- Keeps the inner rings of two small ball bearings apart on the hollow shaft of a camera stabiliser's joint.
- Shaft: 9.99 mm in diameter.
- Bearings: 10 x 19 x 5. Their outer rings sit by their flanges on an aluminium base, which leaves 10.9 mm between the inner rings.
- A nut on the shaft, at 3 N m on M10 x 1, clamps both inner rings and this piece together: about 1.5 kN.
- The joint must have neither play nor load on the balls, in sun or frost. Each base differs by a few hundredths, and each bearing may be up to 0.12 mm narrower than its 5 mm.
- The bore of the base round it is 19 mm and does not turn with it.
- 60 a year.

Length is everything here. Too short, and the nut loads the balls; too long, and the joint rattles. Holding both base and spacer to a hundredth would be costly, so the spacer is turned three tenths longer than its nominal 10.9 mm and then faced to suit its own base and bearings, within 0.01 mm, and chamfered again at that end. Measuring the base alone won't do: two narrow bearings widen the gap by up to 0.24 mm, and the balls have some play of their own. So both bearings are first put into the base without the spacer, and their inner rings pressed lightly toward each other. The length over the two rings, less their widths, is the length to face to. The bearings are pressed in by a hundredth, so the base is then warmed to about 90 °C, where one slides out again and lets the spacer in.

I use 6061 because the base is aluminium too. Both grow alike with heat, and the setting stays.

The bore is 10.1 mm, an easy slide on the shaft. The outside is 13 mm, which meets the inner rings and keeps 3 mm clear of the fixed bore. After 0.3 mm chamfers the end faces have about 31 mm², so the nut's 1.5 kN presses with 49 MPa, far from yield. The surface stays bare, since a coating would add to a length that has just been fitted.

The model, in build123d:

```python
"""Joint spacer."""

from build123d import *

JOINT_BEARING = (10, 19, 5)
JOINT_BEARING_FLANGE = (21, 1)
LEAD_IN = 0.3
SPACER_D, SPACER_BORE = 12, 8.2
JOINT_FLOOR = 5.5
BOSS_END = -13.4
SHIM_Z = JOINT_FLOOR + JOINT_BEARING_FLANGE[1]


def half_section(points):
    """The half section of a round piece, from (radius, height) corners."""
    with BuildSketch(Plane.XZ) as half:
        Polygon(*points, align=None)
    return half.sketch


def sleeve_section(bore, outside, z0, z1, edge=LEAD_IN):
    r0, r1 = bore / 2, outside / 2
    return half_section([(r0 + edge, z0), (r1 - edge, z0), (r1, z0 + edge), (r1, z1 - edge), (r1 - edge, z1), (r0 + edge, z1), (r0, z1 - edge), (r0, z0 + edge)])


def spacer(length, bore=SPACER_BORE, outside=SPACER_D):
    with BuildPart() as sleeve:
        revolve(sleeve_section(bore, outside, 0, length), Axis.Z)
    return sleeve.part


HUB_SHOULDER = BOSS_END - JOINT_BEARING_FLANGE[1]
JOINT_SPACER = (10.1, 13, SHIM_Z - HUB_SHOULDER - 2 * JOINT_BEARING[2])

result = spacer(JOINT_SPACER[2], *JOINT_SPACER[:2])
```
